- Spindle of a fan rotor that turns at 9,500 rpm for five years.
- Datum: the fan's mid-depth, outward positive.
- Two ball bearings with 2 mm bores, at 1.4 to 3.9 and 6.9 to 9.4; they must slide on by hand.
- Brass bush with a 2.00 bore, at 11.8 to 14.4, pressed on for good.
- An E-clip to DIN 6799, size 1.2 and 0.3 thick, bears on the inner bearing at 1.4. It carries 2.6 N of preload, and 10 N more if someone pulls the rotor.
- An opposite spindle comes as near as 0.5 on the other side of the datum. Each can be pushed 0.3 inward, and they mustn't touch.
- 600,000 a year, as each fan has two.

Two fits on one pin decide the shape. The journal is 1.99 mm, which slides in the bearings with 0.01 to spare; from 11.8 outward the shaft is 2.02 and grips the bush.

Stainless 420 can be hardened, so the journal resists marking by the bearing rings, and it needs no plating that would upset the fits. The blank is cut on a header, grooved while soft, hardened, and ground centreless to both diameters.

The groove is 1.2 mm in diameter and 0.4 wide, from 1.1 to 1.5. It reaches 0.1 under the bearing, so the clip can lie hard against the inner ring. A 10 N pull on top of the preload gives 11 MPa in that neck.

The tip stops at 0.5. With both spindles pushed in, 0.4 mm remains between them. Chamfers of 0.15 mm lead the ends into bearings and bush.

CAD program (FreeCAD, mm):

```python
"""Shaft."""

import FreeCAD as App
import Part
from FreeCAD import Vector

CUP_TOP = 14
BUSH_Z = 11.8
RIVET_H = 0.4
SHAFT_D, SHAFT_TIP, SHAFT_TOP, SHAFT_CHAMFER = 2, 0.5, CUP_TOP + RIVET_H, 0.15
SHAFT_PLAY, SHAFT_GRIP = 0.01, 0.02  # slides in the bearings; H7/s6 in the bush, which is riveted after it
GROOVE_D = 1.2
GROOVE_W = 0.4
CLIP_T = 0.3
BEARING_Z = (1.4, 6.9)

journal, seat, groove, c = (SHAFT_D - SHAFT_PLAY) / 2, (SHAFT_D + SHAFT_GRIP) / 2, BEARING_Z[0] + GROOVE_W - CLIP_T, SHAFT_CHAMFER

points = [Vector(r, 0, z) for r, z in [
    (0, SHAFT_TIP), (journal - c, SHAFT_TIP), (journal, SHAFT_TIP + c), (journal, groove - GROOVE_W), (GROOVE_D / 2, groove - GROOVE_W),
    (GROOVE_D / 2, groove), (journal, groove), (journal, BUSH_Z), (seat, BUSH_Z), (seat, SHAFT_TOP - c), (seat - c, SHAFT_TOP), (0, SHAFT_TOP),
]]
profile = Part.Face(Part.makePolygon(points + [points[0]]))

result = profile.revolve(Vector(0, 0, 0), Vector(0, 0, 1), 360)
Part.show(result)
```
